A cabinet door is locked by sliding studs with mushroom heads. Each needs a fixed catch in the gutter round the door opening. Distances are from the thrown stud's axis and the gutter's floor.

- Stud: neck 6 mm; head 12 mm across and 3 mm thick, its underside 12 mm above the floor with the door shut. A 10 mm collar comes down to 21 mm.
- Throw: 15.7 mm. Withdrawn, the stud must leave the door free.
- The catch takes hold while the door still stands 4 mm out, and draws it in against its seal.
- Two M5 threads in the floor, 16 mm apart, 24 mm beyond the stud; setting range 1 mm each way.
- Free width: 17.7 mm to one side, 24 mm to the other.
- Storm suction: 1.0 kPa × 1.56 m², half of it on four catches, is 195 N each.
- Rain reaches the gutter.
- 2000 a year.

The catch has to pull as well as hold, so its fork ends in a ramp. This rises 4.5 mm over 8 mm, which covers the 4 mm by which the door may stand out. The withdrawn head's edge is 15.7 − 6 = 9.7 mm from the thrown position, 1.7 mm past the ramp's tip, so the door swings free.

One strip of 3 mm stainless 304, cut by laser and folded, forms foot, step and fork. The stud rubs paint off the ramp in a wet gutter, and bare 304 doesn't rust there. The fork is 32 mm wide with a 7 mm slot, half a millimetre wider than the neck on each side. Holes of 7 mm let M5 screws shift by 1 mm.

The foot is the weak place. 195 N at 24 mm is 4.7 N·m; on the 18 mm of metal beside the holes that would make 250 MPa in a strip of 2.5 mm, a fifth above the yield of about 210. So the strip is 3 mm thick: the stress is then 173 MPa, and the ramp's tip still passes 1.9 mm under the stud's collar. Washers and screw heads help the foot further, but a pull test must show it.

The model, in build123d:

```python
"""Keeper. About the thrown stud, on the gutter's floor. The fork's tips are ramps that draw the door in; wide holes let it be set to the stud."""

import math
from build123d import *

LOOSE_HOLE = 7
GUTTER = 40
STUD_NECK = 6
KEEPER_Y, KEEPER_W, KEEPER_T, KEEPER_SCREW_Z, KEEPER_SCREWS = 28, 32, 3, 24, 16
KEEPER_STEP, KEEPER_RAMP, KEEPER_DRAW = 10, 8, 4.5
SIDES = (-1, 1)


def circles(places, d):
    with BuildSketch() as holes:
        with Locations(*places):
            Circle(d / 2)
    return holes.sketch


def bent_line(points, radii):
    """A line through the points, each corner bent to its radius."""
    points = [Vector(p) for p in points]
    with BuildLine() as line:
        start = points[0]
        for a, b, c, r in zip(points, points[1:], points[2:], radii):
            into, out = (b - a).normalized(), (c - b).normalized()
            half = math.radians(into.get_angle(out)) / 2
            first, last = b - into * r * math.tan(half), b + out * r * math.tan(half)
            if (first - start).length > 1e-6:
                Line(start, first)
            ThreePointArc(first, b + (out - into).normalized() * r * (1 / math.cos(half) - 1), last)
            start = last
        Line(start, points[-1])
    return line.wire()


def folded(points, t, r=None):
    """Section of folded sheet: the points run along one face, with the metal on their left."""
    points = [Vector(p) for p in points]
    ways = [(b - a).normalized() for a, b in zip(points, points[1:])]
    lefts = [Vector(-w.Y, w.X) for w in ways]
    other = [p + (a + b) * (t / (1 + a.dot(b))) for p, a, b in zip(points, lefts[:1] + lefts, lefts + lefts[-1:])]
    outside = [a.cross(b).Z > 0 for a, b in zip(ways, ways[1:])]
    with BuildSketch() as section:
        with BuildLine():
            add(bent_line(points, [(r or t) + t * o for o in outside]))
            add(bent_line(other, [(r or t) + t * (not o) for o in outside]))
            Line(points[0], other[0])
            Line(points[-1], other[-1])
        make_face()
    return section.sketch


fork = KEEPER_Y - GUTTER
with BuildPart() as keeper:
    line = [(fork - KEEPER_DRAW, -KEEPER_RAMP), (fork, 0), (fork, KEEPER_STEP), (0, KEEPER_STEP), (0, KEEPER_SCREW_Z + KEEPER_SCREWS / 2)]
    extrude(Plane.YZ * folded(line, KEEPER_T), KEEPER_W / 2, both=True)
    with BuildSketch(Plane.XZ):
        with Locations((0, -KEEPER_STEP)):
            SlotCenterToCenter(2 * KEEPER_STEP + 1, STUD_NECK + 1, rotation=90)
        add(circles([(s * KEEPER_SCREWS / 2, KEEPER_SCREW_Z) for s in SIDES], LOOSE_HOLE))
    extrude(amount=GUTTER, mode=Mode.SUBTRACT)

result = keeper.part
```
